- Turns a small gearmotor's rotation into the bending of a prosthetic digit, and holds the digit still when the current is off.
- Mates with a bronze wheel of 46 teeth, module 0.5, pitch radius 11.54 mm, at a centre distance of 14.4 mm.
- Datum along the worm: the plane through the wheel's axis. Thrust ball bearings with a 3 mm bore seat at +4.6 and -4.2 mm. Bronze bearings of 3 mm bore lie from +7.4 to +8.6 mm and from -7.0 to -9.3 mm.
- The motor's face is at +8.6 mm. Its shaft is 1.5 mm in diameter with a flat 0.55 mm from the centre, and stands out 2.5 mm.
- The bore round the worm is 7.1 mm.
- Up to about 690 rpm; 108 N toward the motor at stall; knocks on the digit's back push the other way. Greased, with no seal against damp.
- Needed: 1,500 a year.

Holding without current asks for a small lead angle. The centre distance leaves a pitch diameter of 5.7 mm, and a single start of 1.58 mm lead on that gives 5°. It locks as long as friction stays above about 0.08.

I turn it from 420 stainless, which hardens to 52 HRC and resists damp. The journals are then ground, and the thread is polished for the bronze.

The thread is 6.7 mm over its tips and 6 mm long. Necks of 4.1 mm run from it to both bearing seats, and their end faces push on the thrust races. Journals of 2.97 mm run on through races and bronze bearings, so both ends are supported. The whole worm is 17.8 mm long.

A D-shaped socket, 2.7 mm deep, takes the motor's shaft and leaves 0.7 mm of wall in the journal. Its mouth is countersunk to find the shaft. The pilot hole runs 3 mm deeper, to take the broach's chips.

The model, in CadQuery:

```python
"""Worm."""

import math
import cadquery as cq

MODULE = 0.5
LEAD_ANGLE = 5
PRESSURE_ANGLE = 20
LEAD = math.pi * MODULE / math.cos(math.radians(LEAD_ANGLE))
WORM_D = 6.7
WORM_ROOT_D = 4.4
WORM_HALF = 3
WORM_TIP_GAP = 0.3
WORM_NECK_D = 4.1
JOURNAL_D = 2.97
THRUST_W = 2.8
THRUST_Z, TAIL_THRUST_Z = 4.6, -4.2  # the grip's thrust points at the motor; a push on the digit's back points at the tail
TAIL_BUSH_LENGTH = 2.3
TAIL_BUSH_Z = TAIL_THRUST_Z - THRUST_W
WORM_PLATE_T = 1.2
WORM_PLATE_Z = THRUST_Z + THRUST_W
MOTOR_Z = WORM_PLATE_Z + WORM_PLATE_T
SHAFT_D = 1.5
SHAFT_FLAT = 0.55
SHAFT_PLAY = 0.025
WORM_START, WORM_END = TAIL_BUSH_Z - TAIL_BUSH_LENGTH, MOTOR_Z - 0.1
WORM_SOCKET, WORM_MOUTH_D, WORM_PILOT_D, WORM_PILOT = 2.7, 1.9, 2 * (SHAFT_FLAT + SHAFT_PLAY), 5.7  # under the socket the pilot hole takes the broach's chips


def shaft_section(play=0.0):
    """The gearhead's shaft with its flat."""
    return (
        cq.Sketch()
        .circle(SHAFT_D / 2 + play)
        .push([(SHAFT_FLAT + play + SHAFT_D / 2, 0)])
        .rect(SHAFT_D, 2 * SHAFT_D, mode="s")
        .reset()
    )


spread = (WORM_D - WORM_ROOT_D) / 2 + 0.2
mouth = WORM_TIP_GAP / 2 + spread * math.tan(math.radians(PRESSURE_ANGLE))
groove = (
    cq.Workplane("XZ")
    .polyline([
        (WORM_ROOT_D / 2, -WORM_TIP_GAP / 2),
        (WORM_ROOT_D / 2 + spread, -mouth),
        (WORM_ROOT_D / 2 + spread, mouth),
        (WORM_ROOT_D / 2, WORM_TIP_GAP / 2),
    ])
    .close()
    .sweep(cq.Workplane(obj=cq.Wire.makeHelix(LEAD, LEAD, WORM_D / 2)), isFrenet=True)
)

worm = cq.Workplane("XY").cylinder(2 * WORM_HALF, WORM_D / 2).rotate((0, 0, 0), (0, 0, 1), 50)
for turn in range(-3, 3):
    worm = worm.cut(groove.translate((0, 0, turn * LEAD)))

shaft = (
    cq.Workplane("XY", origin=(0, 0, WORM_START))
    .circle(JOURNAL_D / 2)
    .extrude(TAIL_THRUST_Z - WORM_START)
    .faces(">Z")
    .workplane()
    .circle(WORM_NECK_D / 2)
    .extrude(THRUST_Z - TAIL_THRUST_Z)
    .faces(">Z")
    .workplane()
    .circle(JOURNAL_D / 2)
    .extrude(WORM_END - THRUST_Z)
    .faces("<Z or >Z")
    .edges()
    .chamfer(0.2)
)

socket = (
    cq.Workplane("XY", origin=(0, 0, WORM_END))
    .placeSketch(shaft_section(SHAFT_PLAY))
    .extrude(-WORM_SOCKET)
)

result = (
    worm.union(shaft)
    .faces(">Z")
    .workplane(origin=(0, 0, WORM_END))
    .cskHole(WORM_PILOT_D, WORM_MOUTH_D, 90, depth=WORM_PILOT)
    .cut(socket)
)
```
